- Landing leg of a 1.8 kg quadcopter; 48 a year. A crew must be able to change it in the field.
- It bolts under a 1.6 mm plate whose underside is 146.4 mm above the ground. Distances run outward from the aircraft's centre, along the leg's diagonal.
- Two M2.5 screws, 51 mm out and 10 mm to each side, pass up through the plate into threads 8 mm deep. The plate ends 60 mm out.
- The foot stands between 135 and 160 mm out.
- The battery hangs beside the leg's inner end: its side is a vertical plane 21 mm from the aircraft's centreline, at 45° to the leg.
- Worst landing: 100 N straight up, anywhere on the foot.

Forty-eight legs a year do not pay for a mould, so the leg is printed in PA12. It lies on its side, which keeps the whole curve within the layers.

The bending moment grows from foot to plate, so the depth grows from 9 to 17 mm. The section is an I, with a 3 mm web and 2.4 mm flanges, stiffened by five ribs. At the root, 62 mm out, a load on the toe gives 100 × 88 = 8,800 N mm and about 22 MPa.

The pad is 6 mm thick. With a thin washer and the plate, a 16 mm screw then fills the 8 mm thread. The pad is 28 mm wide but the leg only 11.5, so the screw heads sit in the open on both sides. Its inner corners are cut at 45°, parallel to the battery and 2 mm clear of it. The foot is a flat about 13 mm long.

The part in CadQuery (millimetres):

```python
"""Leg."""

import math

import cadquery as cq

PCB = 1.6
LOWER_TOP = 148
LOWER_Z = LOWER_TOP - PCB
CLEAR_M25 = 2.9
POST_HOLE = (51, 10)
LEG_PAD_T, LEG_W_TOP, LEG_W_FOOT, LEG_WEB, LEG_FLANGE = 6, 11.5, 8.5, 3, 2.4
LEG_SPINE = ((62, 137, 17), (80, 131, 15), (97, 120, 13), (111, 106, 12), (123, 88, 11), (133, 65, 10), (139, 38, 9.5), (142, 6, 9))  # x, z, depth
LEG_PAD = ((38, 5), (47, 14), (59, 14), (63, 7))
TOE_X, TOE_H = 152, 6


def both(points):
    """Points to one side of the x axis, and their mirror images, as one closed run."""
    return [*points, *((x, -y) for x, y in reversed(points))]


def pair(hole):
    return [(hole[0], side * hole[1]) for side in (1, -1)]


def leg_edge(side, inset=0):
    """Points along the leg's outer (1) or inner (-1) face."""
    points = []
    for k, (x, z, depth) in enumerate(LEG_SPINE):
        before, after = LEG_SPINE[max(k - 1, 0)], LEG_SPINE[min(k + 1, len(LEG_SPINE) - 1)]
        across = cq.Vector(before[1] - after[1], after[0] - before[0]).normalized() * (side * (depth / 2 - inset))
        points.append((x + across.x, z + across.y))
    return points


outer, inner = leg_edge(1), leg_edge(-1)
leg = (
    cq.Workplane("XZ")
    .spline(outer)
    .lineTo(TOE_X, TOE_H - 2)
    .lineTo(TOE_X, 0)
    .lineTo(inner[-1][0], 0)
    .lineTo(*inner[-1])
    .spline([*inner[-2::-1], (LEG_PAD[0][0] + 2, LOWER_Z - LEG_PAD_T)], includeCurrent=True)
    .lineTo(LEG_PAD[0][0] + 2, LOWER_Z)
    .lineTo(LEG_PAD[-1][0], LOWER_Z)
    .close()
    .extrude(LEG_W_TOP, both=True)
    .edges("|Y")
    .edges(">X")
    .fillet(1.5)
)
taper = (
    cq.Workplane("YZ")
    .polyline([(-LEG_W_FOOT / 2, 0), (LEG_W_FOOT / 2, 0), (LEG_W_TOP / 2, LOWER_Z), (-LEG_W_TOP / 2, LOWER_Z)])
    .close()
    .extrude(TOE_X + 1)
)
leg = leg.intersect(taper)

# pockets between the ribs, on both sides
top, bottom = leg_edge(1, LEG_FLANGE), leg_edge(-1, LEG_FLANGE)
pockets = (
    cq.Workplane("XZ")
    .workplane(offset=LEG_WEB / 2)
    .spline(top)
    .lineTo(*bottom[-1])
    .spline(bottom[-2::-1], includeCurrent=True)
    .close()
    .extrude(LEG_W_TOP)
)
for a, b in list(zip(outer, inner))[2:-1]:
    rib = (
        cq.Workplane("XZ")
        .workplane(offset=LEG_WEB / 2)
        .pushPoints([((a[0] + b[0]) / 2, (a[1] + b[1]) / 2)])
        .slot2D(math.dist(a, b) + LEG_FLANGE, LEG_FLANGE, math.degrees(math.atan2(a[1] - b[1], a[0] - b[0])))
        .extrude(LEG_W_TOP)
    )
    pockets = pockets.cut(rib)
leg = leg.cut(pockets).cut(pockets.mirror("XZ"))

pad = (
    cq.Workplane("XY")
    .workplane(offset=LOWER_Z)
    .polyline(both(LEG_PAD))
    .close()
    .pushPoints(pair(POST_HOLE))
    .circle(CLEAR_M25 / 2)
    .extrude(-LEG_PAD_T)
)

result = leg.union(pad)
```
